This cover lets the light out under a quadcopter's motor pod and runs on as a strip under the arm. Datum: motor axis at the joint of the body shells; x outward along the arm, z up.
- Outside: follows the supplied body surface, about 37 mm across at the pod and lowest at z -16.3. It starts at x -92.3 and seats against the shell at z -6.
- Shell: four slots, 5.6 x 2 mm, with catching faces at z 0. Catching edges at x 0: y -14.65 and 14.65. At x -66: y 3.55 and 11.85. The slots lie between the edges of each pair.
- Light board: 25 mm disc, lower face at z -8, screw heads to z -9.8.
- Comes off for service without harm; the +y side faces the body's waist.
- Dew must not collect.
- 40,000 a year.

Clear polycarbonate passes the light and is tough enough for snap tabs, so one moulding does both jobs. The wall is 1.4 mm, which leaves about 4 mm between the screw heads and the lens.

- Four tabs, 5 mm wide and 1.2 mm thick, rise through the slots. They reach 6 mm from the rim to the catch and must bend 0.4 mm: 1.5 x 1.2 x 0.4 / 6² = 2 % strain at most.
- The two catches toward -y are square and have 0.2 mm of room. The two toward the waist slope at 45°, so they let go when the lens is prised. They also draw it tight: the tab's face lies 0.05 mm short of the slot's edge, so a slope that starts at z 0 leaves 0.05 mm of play. This one starts at z -0.15; the tab stays bent by 0.1 mm and pulls.
- A notch 6 mm wide in the strip's rim, on the waist side, takes the prising tool. The lens then swings off the square catches.
- A 10 mm hole at the lowest point drains it. A small one doesn't: surface tension across 1.5 mm holds 4 x 0.072 / 0.0015 = 192 Pa, or 20 mm of water, and the lens is only 10 mm deep, so dew stays in. Across 10 mm it holds 29 Pa, or 2.9 mm of water, and the water in the 1.4 mm wall with the drop hanging under it (a half ball at most, 3.3 mm deep on average) outweighs this. 8 mm holds 3.7 mm against 1.4 + 2.7 = 4.1 mm at most, which is too close: a plug of water can stay in the hole.

The part in build123d (millimetres):

```python
"""Lens B."""

import math
from functools import cache
from build123d import *

MOTOR = 131  # rotor axes from the middle, in x and in y
DRAFT, PIN_DRAFT = 1.0, 0.6
POD_R = 19.2
POD_TOP = 14
POD_BOTTOM = -16.3
POD_BLEND = 6
BELLY = -30
BLUFF, ROUND, GABLED, FLARED, BOWL = (0.06, 0.7, 0.7), (0.08, 0.6, 0.58), (0.22, 0.5, 0.42), (0.25, 0.5, 0.4), (0.16, 0.7, 0.5)
ARM = [
    ((41, 60.5), (54, 13), (26, 36, 20.5), (23, 38, BELLY), GABLED, FLARED),
    ((50, 63), (63, 29), (45, 43, 17), (43, 45, -17), GABLED, FLARED),
    ((65, 72), (77, 48), (66, 57, 14), (65, 58, -11.3), GABLED, ROUND),
    ((80, 84), (92, 65), (85, 74, 12), (84, 75, -10.6), GABLED, ROUND),
    ((94, 97), (106, 81), (100, 88, 11), (99, 90, -11), GABLED, ROUND),
    ((106, 109.5), (119.5, 95), (112, 101, 10), (112, 103, -12), GABLED, ROUND),
    ((112.5, 119), (131, 106.5), (121, 111, 10), (121, 112, -14), GABLED, ROUND),
    ((114, 130), (141, 118), (127.5, 124, 11), (127.5, 124, -15), BLUFF, ROUND),
]
NOSE = [
    ((0, -84), (0, -76, 15.5), (0, -60, BELLY), ROUND, BOWL),
    ((16, -83), (12, -75.5, 15.5), (11, -60, BELLY), ROUND, BOWL),
    ((27, -80), (18.5, -73, 16.5), (19, -59, BELLY), ROUND, BOWL),
    ((32, -73), (21, -65, 18), (22, -55, BELLY), ROUND, BOWL),
    ((35.5, -65), (23.5, -51, 19.5), (23, -48, BELLY), ROUND, BOWL),
]
TAIL = [
    ((0, 99), (0, 60, 20.5), (0, 78, BELLY), BLUFF, BLUFF),
    ((17, 98), (9, 59.5, 20.5), (11, 77.5, BELLY), BLUFF, BLUFF),
    ((30, 92), (17, 57, 20.5), (20, 75, BELLY), BLUFF, BLUFF),
    ((34, 80), (21.5, 52, 20.5), (23, 66, BELLY), BLUFF, BLUFF),
    ((36, 67), (24, 45, 20.5), (23, 53, BELLY), ROUND, BOWL),
]
WAIST = ((52, 0), (27, 0, 21), (23, 0, BELLY), GABLED, FLARED)
CORNERS = [(-1, -1), (1, -1), (1, 1), (-1, 1)]
DIAGONAL = MOTOR * math.sqrt(2)
PODS = [Location((sx * MOTOR, sy * MOTOR), math.degrees(math.atan2(sy, sx))) for sx, sy in CORNERS]  # +x points outward
RECESS = 0.8
LENS_TOP, LENS_START, LENS_WALL = -6, 93, 1.4  # the tail starts this far out along the diagonal
TAB_WIDTH = 5
TAB_THICK = 1.2
BARB = 0.45
SNAP_ROOM = 0.2  # past the square catches
SNAP_PULL = 0.15  # the sloped catches start this far below the face they take, and draw the lens tight
DRAIN = 10  # in the lowest point of a lens; too wide for water to hang in
PRY_NOTCH, PRY_AT = (6, 0.9), -56  # in the rim of the tail, on the waist side
LENS_TABS = [(0, 14.6, 1, 0), (0, -14.6, -1, 0), (-66, -3.6, 1, 0), (-66, -11.8, -1, 0)]


def flip(point, sx, sy=1):
    return Vector(sx * point[0], sy * point[1], *point[2:])


def on_bezier(p, t):
    return p[0] * (1 - t) ** 3 + p[1] * 3 * t * (1 - t) ** 2 + p[2] * 3 * t * t * (1 - t) + p[3] * t**3


def arch(seam, top, shape, slope=Vector()):
    """The four poles of a section from the seam to the crown or keel; slope is that of the ridge it ends on."""
    lean, flank, crown = shape
    run = Vector(top.X - seam.X, top.Y - seam.Y)
    return [seam, seam + run * lean + Vector(0, 0, top.Z * flank), top - run * crown - Vector(0, 0, crown * run.dot(slope)), top]


def arm_arches(edge, side, sx, sy):
    """Sections of one flank of an arm, root first: edge 0 is the nose or tail side, 1 the waist side."""
    tops, out = [flip(row[2 if side > 0 else 3], sx, sy) for row in ARM], []
    for k, row in enumerate(ARM):
        way = tops[min(k + 1, len(ARM) - 1)] - tops[max(k - 1, 0)]
        slope = Vector(way.X, way.Y) * (way.Z / (way.X**2 + way.Y**2)) if k else Vector()
        out.append(arch(flip(row[edge], sx, sy), tops[k], row[4 if side > 0 else 5], slope))
    return out


def bays(side):
    """The sections of the four flanks, each from one pod to the next: nose, right waist, tail, left waist."""
    def across(rows, signs):
        return [arch(flip(r[0], s), flip(r[1 if side > 0 else 2], s), r[3 if side > 0 else 4]) for r, s in zip(rows, signs)]

    middles = [across(NOSE[:0:-1] + NOSE, [-1] * 4 + [1] * 5), across([WAIST], [1]), across(TAIL[:0:-1] + TAIL, [1] * 4 + [-1] * 5), across([WAIST], [-1])]
    return [arm_arches(k % 2, side, *CORNERS[k])[::-1] + middles[k] + arm_arches(k % 2, side, *CORNERS[(k + 1) % 4]) for k in range(4)]


def sunk(bay, depth, side):
    """The same sections, depth under the surface; each stays in its own upright plane."""
    out = []
    for k, p in enumerate(bay):
        before, after = bay[max(k - 1, 0)], bay[min(k + 1, len(bay) - 1)]
        inward, moves = Vector(p[3].X - p[0].X, p[3].Y - p[0].Y).normalized(), []
        for t in (0, 1 / 3, 2 / 3, 1):
            up = (on_bezier(p, t + 0.001) - on_bezier(p, t - 0.001)).normalized()
            normal = (on_bezier(after, t) - on_bezier(before, t)).cross(up).normalized()
            way = {0: inward, 1: Vector(0, 0, -side)}.get(t, inward * (up.Z * side) - Vector(0, 0, up.dot(inward) * side))
            level = t == 1 and len(ARM) - 1 <= k <= len(bay) - len(ARM)
            moves.append(way * (depth if level else depth / abs(way.dot(normal))))
        a, b, c, d = moves
        out.append([q + m for q, m in zip(p, (a, (a * -5 + b * 18 - c * 9 + d * 2) / 6, (a * 2 - b * 9 + c * 18 - d * 5) / 6, d))])
    return out


def faired(rows):
    """Pole nets of the patches that run smoothly through the rows."""
    last = len(rows) - 1
    ways = [[(b - a) / (6 if 0 < k < last else 3) for a, b in zip(rows[max(k - 1, 0)], rows[min(k + 1, last)])] for k in range(last + 1)]
    return [[list(rows[k]), [p + w for p, w in zip(rows[k], ways[k])], [p - w for p, w in zip(rows[k + 1], ways[k + 1])], list(rows[k + 1])] for k in range(last)]


def sewn(faces):
    solid = Solid(Shell(faces))
    return solid if solid.volume > 0 else Solid(Shell([-face for face in faces]))


@cache
def fairing(side, depth):
    """Fuselage and arms above (side 1) or below (-1) the seam, depth under the outer surface."""
    flanks, root = [sunk(bay, depth, side) for bay in bays(side)], len(ARM) - 1
    faces, seam, deck = [], [], []
    for bay, following in zip(flanks, flanks[1:] + flanks[:1]):
        for k in range(len(ARM)):
            bay[-1 - k][3] = following[k][3]
    for bay, following in zip(flanks, flanks[1:] + flanks[:1]):
        nets = faired(bay)
        for net, near, at, far in ((nets[root - 1], 2, 3, 0), (nets[root], 1, 0, 3), (nets[-root - 1], 2, 3, 0), (nets[-root], 1, 0, 3)):
            step = (net[far][3] - net[at][3]) / 3  # ridge and deck meet in a corner
            net[near][3] = net[at][3] + Vector(step.X, step.Y)
        faces += [Face.make_bezier_surface(net) for net in nets]
        tip = Edge.make_line(bay[-1][0], following[0][0])
        faces.append(Face(Wire([Edge.make_bezier(*bay[-1]), Edge.make_bezier(*following[0]), tip])))
        seam += [*(Edge.make_bezier(*(row[0] for row in net)) for net in nets), tip]
        deck += [[row[3] for row in net] for net in nets[root:-root]]
    if side > 0:
        hatch = [[Vector(p.X / 2, p.Y / 2, 26 - depth) for p in poles] for poles in deck]
        faces += [Face.make_bezier_surface([a, b]) for a, b in zip(deck, hatch)]
        deck = hatch
    return sewn([*faces, Face(Wire(seam)), Face(Wire([Edge.make_bezier(*poles) for poles in deck]))])


@cache
def pod(side, depth):
    r = POD_R - depth
    with BuildPart() as part:
        with BuildSketch(Plane.XZ) as profile:
            with BuildLine():
                if side > 0:
                    top = POD_TOP - depth
                    ThreePointArc((r, 0), (r - 0.65, top / 2), (r - 2, top))
                    Polyline((r - 2, top), (0, top), (0, 0), (r, 0))
                else:
                    low = POD_BOTTOM + depth
                    Bezier((r, 0), (r - 0.3, 0.78 * low), (0.72 * r, low), (3, low))
                    Polyline((3, low), (0, low), (0, 0), (r, 0))
            make_face()
            if side > 0:
                fillet(profile.vertices().group_by(Axis.Y)[-1].sort_by(Axis.X)[-1], max(2 - depth, 0.6))
        revolve(axis=Axis.Z)
    return part.part


@cache
def skin(side, depth=0.0):
    """Half of the whole airframe, its arms blended into the pods."""
    with BuildPart() as part:
        add(fairing(side, depth))
        with Locations(*PODS):
            add(pod(side, depth))
        if side < 0 or depth <= RECESS:
            curves = [(edge, edge @ 0.5) for edge in part.edges().filter_by(GeomType.BSPLINE)]
            fillet([edge for edge, p in curves if abs(p.Z) > 0.05 and math.hypot(abs(p.X) - MOTOR, abs(p.Y) - MOTOR) < POD_R - depth + 0.1], POD_BLEND + depth)
    return part.part


def post(x, y, foot, head, d, draft=DRAFT):
    """A drafted pin, d across at the height head, that widens toward the height foot."""
    plane = Plane((x, y, head), z_dir=(0, 0, foot - head))
    return Solid.make_cone(d / 2, d / 2 + abs(foot - head) * math.tan(math.radians(draft)), abs(foot - head), plane) if draft else Solid.make_cylinder(d / 2, abs(foot - head), plane)


def bar(x, y, z, draft=0.0):
    """A block between pairs of coordinates; with draft it narrows from the first height to the second."""
    inset, (x0, x1), (y0, y1) = abs(z[1] - z[0]) * math.tan(math.radians(draft)), sorted(x), sorted(y)
    if not draft:
        return Solid.make_box(x1 - x0, y1 - y0, abs(z[1] - z[0]), Plane((x0, y0, min(z))))
    foot, head = ([(x0 + i, y0 + i, h), (x1 - i, y0 + i, h), (x1 - i, y1 - i, h), (x0 + i, y1 - i, h)] for i, h in ((0, z[0]), (inset, z[1])))
    return sewn([Face(Wire.make_polygon(side)) for side in (foot, head, *([foot[k - 1], foot[k], head[k], head[k - 1]] for k in range(4)))])


def lens_zone(grow, top=LENS_TOP, draft=DRAFT):
    """What a lens takes of an arm, seen from the motor axis."""
    return bar((LENS_START - DIAGONAL - grow, 25), (-30, 30), (top, -25), draft)


def tab_catch(way):
    """Root and crest of a catch above the face that it takes. Those on the waist side slope at 45 degrees, and let go when the lens is prised; it then swings off the square ones."""
    return (-SNAP_PULL, BARB - SNAP_PULL) if way < 0 else (SNAP_ROOM, SNAP_ROOM)


def lens_tab(along, across, way, catch):
    """A snap tab: its notch takes the edge of the shell's slot."""
    root, crest = (catch + rise for rise in tab_catch(way))
    with BuildPart() as tab:
        with BuildSketch(Plane.YZ.offset(along)):
            with BuildLine():
                outline = [(-TAB_THICK - 0.3, -16), (BARB + 0.15, -16), (BARB, LENS_TOP), (0, LENS_TOP), (0, root), (BARB, crest), (BARB, catch + BARB + 0.2), (-0.15, catch + 1.6), (-TAB_THICK, catch + 1.6)]
                Polyline(*[(across + way * y, z) for y, z in outline], close=True)
            make_face()
        extrude(amount=TAB_WIDTH / 2, both=True)
        add(bar((along - TAB_WIDTH / 2, along + TAB_WIDTH / 2), (-30, 30), (-16, 2), PIN_DRAFT), mode=Mode.INTERSECT)
    return tab.part


def pry_notch():
    return bar((PRY_AT - PRY_NOTCH[0] / 2, PRY_AT + PRY_NOTCH[0] / 2), (-30, -8), (LENS_TOP + 0.5, LENS_TOP - PRY_NOTCH[1]), 5)


@cache
def make_lens_a():
    """About its motor axis: the lens of the rear right and front left arms."""
    with BuildPart() as room:
        add(PODS[2].inverse() * skin(-1, LENS_WALL))
        add(lens_zone(-LENS_WALL, 0), mode=Mode.INTERSECT)
        add([lens_tab(*tab) for tab in LENS_TABS], mode=Mode.SUBTRACT)
    with BuildPart() as lens:
        add(PODS[2].inverse() * skin(-1))
        add(lens_zone(0), mode=Mode.INTERSECT)
        add([room.part, pry_notch(), post(0, 0, POD_BOTTOM - 1, POD_BOTTOM + 3, DRAIN, 0)], mode=Mode.SUBTRACT)
        add([lens_tab(*tab) & bar((-100, 30), (-30, 30), (LENS_TOP, 5)) for tab in LENS_TABS])
    return lens.part


piece = make_lens_a()
about = Plane.XZ

with BuildPart() as part:
    add(piece)
    mirror(about=about, mode=Mode.REPLACE)

result = part.part
```
